- Job: keeps the two deck plates of a spraying drone apart, beside the battery opening, and backs the bolts that hold the battery tray.
- Decks: 2 mm plates, 50 mm apart face to face.
- Ends: face two side members whose inner faces are 296 mm apart; no joint to them is needed.
- Bolts: two M5, upright, 82 mm each side of the beam's middle. Each runs inside a 10 mm sleeve, 50 mm high, that takes the clamping force.
- Room: the deck strip between the tank and battery openings is 21.5 mm wide.
- Load: half of a 9.5 kg battery at 3.1 g (full thrust with the tank empty), 145 N shared by the two bolts.
- Outdoors, wet with fertiliser.
- 600 a year.

The decks need a straight web 50 mm high, so I saw it from 50 x 20 mm box section in 6061 with 1.5 mm walls. The 20 mm width stays inside the 21.5 mm strip of deck.

The length is 295 mm, which leaves 0.5 mm at each end. The beam can then drop between the side members without fitting.

Two 10.2 mm holes, 82 mm from the middle, pass through both flanges and take the sleeves with 0.2 mm of play. Even if the beam rested only on its ends, 73 N at 66 mm would give 4.8 N·m. At the drilled section, of about 1,700 mm³, that is under 3 MPa. The wall is therefore chosen for handling and drilling, not for strength. Anodising protects it from the spray.

The model, in CadQuery:

```python
"""Cross beam."""

import math
import cadquery as cq

SIDES = (1, -1)
FRAME_H, BOX_WALL = 50, 1.5  # gap between the decks, wall of the box sections
BEAM_Y, BEAM_W = 163, 30
WALL_W, CROSS_BOLT_Y = 20, 82
CRUSH_D = 10

inner = BEAM_Y - BEAM_W / 2
length = math.floor(2 * inner - 0.6)

result = (
    cq.Workplane("YZ")
    .rect(WALL_W, FRAME_H)
    .rect(WALL_W - 2 * BOX_WALL, FRAME_H - 2 * BOX_WALL)
    .extrude(length / 2, both=True)
    .faces(">Z")
    .workplane(origin=(0, 0, 0))
    .pushPoints([(s * CROSS_BOLT_Y, 0) for s in SIDES])
    .hole(CRUSH_D + 0.2)
)
```
